A tugger charges at 24 V, 15 A through two copper strips on its side, against which a station's sprung contacts press and slide. Design the part that carries the strips and insulates them from the steel wall.

Datum: the wall's outer face and the middle between the strips.
- Strips: 120 by 22 by 4 mm, corner radius 4 mm, lying level, centres 13.5 mm above and below the datum. Each has countersunk M5 holes at -45, -15, 15 and 45 mm along its length.
- At -45 mm a brass sleeve, 10 mm across, runs from the strip's back to the cable inside.
- The strips must stand proud of everything around them.
- The wall is 8 mm thick, with a 120 by 50 mm window on the datum and an M5 thread 83 mm to each side.
- Stay within 20 mm of the wall.
- Indoors, dusty. 300 a year.

At 300 a year an injection mould doesn't pay, so the block is milled from black acetal. It insulates, machines cleanly and takes a thread.

The body is 144 by 60 mm and 13 mm thick, and overlaps the wall's window all round. Two pockets, 3 mm deep and 0.6 mm larger than the strips, let them in with 0.3 mm of room all round; the countersunk screws centre them and take the contacts' drag. The strips stand 1 mm proud. A rib 4.4 mm wide stays between them.

Behind each strip 10 mm of plastic is left. It has three M5 threads per strip, and screw tips that pass through end in the window, away from steel. At -45 mm a 10.2 mm hole lets the brass sleeve through, so the current joint is clamped metal to metal and doesn't loosen as the plastic creeps.

Two ears, only 5 mm thick, take the wall screws and keep their heads well below the strips. Pockets, ears and holes are all cut from the front, in one set-up.

The part in CadQuery (millimetres):

```python
"""Charging block, lying on its back: z = 0 is the wall's outer face, z points away from the wall, and y is up on the vehicle."""

import cadquery as cq

CLEARANCE = {3: 3.4, 4: 4.5, 5: 5.5, 6: 6.6, 8: 9}
CHARGE_SIZE = (144, 60, 13)
EAR_X = 83
EAR_W = 22
EAR = 5
STRIP_SIZE, STRIP_Y, STRIP_SINK, STRIP_SCREW_X = (120, 22, 4), 13.5, 3, (-45, -15, 15, 45)
STUDS = [(STRIP_SCREW_X[0], s * STRIP_Y) for s in (-1, 1)]
STUD_HOLE = 10.2
STRIP_SCREWS = [(x, s * STRIP_Y) for s in (-1, 1) for x in STRIP_SCREW_X[1:]]

EARS = [(s * EAR_X, 0) for s in (-1, 1)]

x, thick = CHARGE_SIZE[0] / 2, CHARGE_SIZE[2]
tip = EAR_X + EAR_W / 2


def plate(length, width, height, r):
    """A plate on z = 0 with rounded corners."""
    return cq.Workplane("XY").rect(length, width).extrude(height).edges("|Z").fillet(r)


# The block's foot with its ears, its body, and the two pockets for the strips.
foot = (
    plate(2 * x, CHARGE_SIZE[1], EAR, 2)
    .union(plate(2 * tip, EAR_W, EAR, 10))
    .edges("|Z")
    .edges(cq.selectors.BoxSelector((-x - 1, -EAR_W / 2 - 1, -1), (x + 1, EAR_W / 2 + 1, EAR + 1)))
    .fillet(5)
)
body = plate(2 * x, CHARGE_SIZE[1], thick, 2)
pocket = plate(STRIP_SIZE[0] + 0.6, STRIP_SIZE[1] + 0.6, STRIP_SINK, 4.3)

block = foot.union(body)
for s in (-1, 1):
    block = block.cut(pocket.translate((0, s * STRIP_Y, thick - STRIP_SINK)))

block = (
    block.faces(">Z")
    .workplane(origin=(0, 0, thick))
    .pushPoints(EARS)
    .hole(CLEARANCE[5])
    .pushPoints(STRIP_SCREWS)
    .hole(5)
    .pushPoints(STUDS)
    .hole(STUD_HOLE)
)

result = block
```
